- Holds two charging contacts in a robot's dock, insulates them and takes the robot's push.
- Datum: the cabinet wall is x = 0, z is height above the floor, y = 0 the dock's middle.
- Behind: a 2 mm steel plate that hangs below the wall here, so its back is free, with 4.5 mm holes at y ±9, z 64 for 4.2 x 13 mm tapping screws from the wall side.
- Contacts: sprung plungers with 12 mm bodies and M6 studs 14 mm long, at z 50 and 78. Docked, their tips must be at x 147.5, which is 55 mm in front of the seat of each body.
- Around it: a plastic shell with its front inside at about x 110. A charger begins at z 145.
- Electrical: 29.2 V, 5 A. Push: up to 150 N along x.
- 100 a year, indoors near the floor.

The contact tips and the 55 mm bodies put the front face at x 92.5. The plate's face is at x 2, so the block is 90.5 mm long.

A solid piece of acetal bar insulates by itself and needs only sawing, drilling and tapping. A metal bracket would need separate insulators. At 100 a year a mould makes no sense.

The section is 30 mm wide and 50 mm high, from z 39 to 89. The push runs straight down its length: 150 N on 1,500 mm² is 0.1 MPa. The contact bodies stand 16 mm apart.

In front, two M6 threads are 15 mm deep, enough for the 14 mm studs. At the back, two 3.3 mm holes go 13 mm deep. The tapping screws pass 2 mm of plate and cut 11 mm of thread. These holes sit side by side at mid height, so they lie between the lines of the two contacts.

CAD program (build123d, mm):

```python
"""Contact block. It insulates the contacts and leads the robot's push into the plate."""

import math
from build123d import *

WIDTH = 1530
THIN = 1.5
STOUT = 2
CONTACT_Z = (50, 78)
CONTACT_L, CONTACT_BLOCK, CONTACT_BLOCK_SCREWS = 55, (30, 50), [(y, 64) for y in (-9, 9)]
ROBOT_AT = (1951, 480, 0)
BODY_ROWS = [(0, -268, 268, 227), (100, -268, 268, 227), (200, -268, 268, 227), (300, -267, 265, 227), (430, -264, 259, 225), (570, -259, 251, 222),
             (740, -251, 237, 215), (850, -242, 224, 208), (915, -235, 206, 200), (970, -226, 176, 191), (1100, -200, 90, 171)]  # z, rear, front, half width
X, Y, Z = Vector(1, 0, 0), Vector(0, 1, 0), Vector(0, 0, 1)
AXES = {"X": X, "Y": Y, "Z": Z}
ADD = Mode.ADD
CUT = Mode.SUBTRACT
THREAD_PITCH = {3: 0.5, 4: 0.7, 5: 0.8, 6: 1, 8: 1.25, 10: 1.5, 16: 2}


def across(axis, level):
    """The sketch plane square to an axis. Its coordinates are (y, z), (x, z) or (x, y)."""
    return {"X": Plane.YZ.offset(level), "Y": Plane.XZ.offset(-level), "Z": Plane.XY.offset(level)}[axis]


def on(axis, level, points):
    return [across(axis, level).from_local_coords(tuple(p)) for p in points]


def at(point, way=Z, x=None):
    return Plane(origin=point, z_dir=way, x_dir=x).location


def span(u0, u1, v0, v1, r=0):
    return [(u0, v0, r), (u1, v0, r), (u1, v1, r), (u0, v1, r)]


def window(centre, size, r=0, play=0):
    return span(centre[0] - size[0] / 2 - play, centre[0] + size[0] / 2 + play, centre[1] - size[1] / 2 - play, centre[1] + size[1] / 2 + play, r)


def outline(corners):
    """A face from corners (u, v) or (u, v, radius)."""
    points, stops = [Vector(*c[:2]) for c in corners], []
    for k, (p, c) in enumerate(zip(points, corners)):
        a, b = (points[k - 1] - p).normalized(), (points[(k + 1) % len(points)] - p).normalized()
        r, half = sum(c[2:]), math.radians(a.get_angle(b)) / 2
        stops.append([p + a * (r / math.tan(half)), p + (a + b).normalized() * (r / math.sin(half) - r), p + b * (r / math.tan(half))] if r else [p])
    edges = []
    for here, ahead in zip(stops, stops[1:] + stops[:1]):
        if len(here) == 3:
            edges.append(Edge.make_three_point_arc(*here))
        if (ahead[0] - here[-1]).length > 1e-6:
            edges.append(Edge.make_line(here[-1], ahead[0]))
    return Face(Wire(edges))


def prism(axis, shape, start, end, mode=ADD):
    """Extrudes corners or a sketch along an axis."""
    extrude(across(axis, start) * (outline(shape) if isinstance(shape, list) else shape), amount=end - start, dir=AXES[axis], mode=mode)


def blind(points, way, d, depth, tapped=False):
    """Blind holes with the drill's point; under a thread the core runs on for three pitches."""
    pitch = THREAD_PITCH[d] if tapped else 0
    r, end = (d - pitch) / 2, depth + 3 * pitch
    wall = [(d / 2, depth), (r, depth)] if tapped else []
    bit = Solid.revolve(Plane.XZ * outline([(0, 0), (d / 2, 0), *wall, (r, end), (0, end + 0.6 * r)]), 360, Axis.Z)
    add([at(p, way) * bit for p in points], mode=CUT)


STRIP_X = BODY_ROWS[0][1] - 4
CONTACT_BLOCK_X = ROBOT_AT[0] + STRIP_X - THIN - CONTACT_L - WIDTH

with BuildPart() as part:
    prism("X", window((0, sum(CONTACT_Z) / 2), CONTACT_BLOCK), STOUT, CONTACT_BLOCK_X)
    blind([(CONTACT_BLOCK_X, 0, z) for z in CONTACT_Z], -X, 6, 15, tapped=True)
    blind(on("X", STOUT, CONTACT_BLOCK_SCREWS), X, 3.3, 13)

result = part.part
```
